Needed: the piece between a robot's foot and its welded pedestal, 1,000 a year. The pedestal's top is not flat enough for the foot, and its threads do not match.

All positions are from the robot's vertical axis, with x toward the cable socket.

- Above: a foot 240 mm in diameter, held by six M10 screws on a 210 mm circle, the first at 30°. They reach 13 mm below the foot's sole.
- Two 8 mm dowels, 30 mm long, at (-25, 110) and (-25, -110). They stand on the pedestal and enter the foot by 10 mm.
- Below: a 12 mm steel top with four M12 threads at (±117.5, ±117.5), for screws 20 mm long.
- Nothing may stand up beside the foot.
- Load: tilting moment up to 1400 N m.
- Dry indoor use.

The dowels fix the thickness: 30 mm long with 10 mm in the foot leaves 20 mm. That also lets the M12 heads sink 12 mm, flush with the top, with 8 mm of steel under them. Their 20 mm screws then use the full 12 mm of thread below.

I take S235 because the M10 threads go straight into it. The fullest-loaded M10 sees 4 x 1400 / (6 x 0.21) = 4.4 kN from the tilting moment, which 13 mm of thread in steel carries.

The outline is a 275 mm square, which leaves 20 mm from each M12 centre to the edge. The blank is plasma-cut from 25 mm plate and faced on both sides, because flatness is the reason for the part. Holes are drilled and the dowel holes reamed on the same mill. The top edge has a 1 mm chamfer, and the plate is blackened.

The part in CadQuery (millimetres):

```python
"""Mounting plate."""

import cadquery as cq

M12_CLEAR, M12_COUNTERBORE = 13.5, 20
FOOT_CIRCLE = 210
FOOT_BOLTS = 6
FOOT_DOWELS = [(-25, 110), (-25, -110)]
FOOT_DOWEL = 8
PLATE, PLATE_THICK, PLATE_BOLTS, PLATE_EDGE = 275, 20, 235, 1
CORNER = 10

result = (
    cq.Workplane("XY")
    .rect(PLATE, PLATE)
    .extrude(-PLATE_THICK)
    .edges("|Z")
    .fillet(CORNER)
    .faces(">Z")
    .edges()
    .chamfer(PLATE_EDGE)
    .faces(">Z")
    .workplane(origin=(0, 0, 0))
    .rarray(PLATE_BOLTS, PLATE_BOLTS, 2, 2)
    .cboreHole(M12_CLEAR, M12_COUNTERBORE, 12)
    .polarArray(FOOT_CIRCLE / 2, 30, 360, FOOT_BOLTS)
    .hole(10)
    .pushPoints(FOOT_DOWELS)
    .hole(FOOT_DOWEL)
)
```
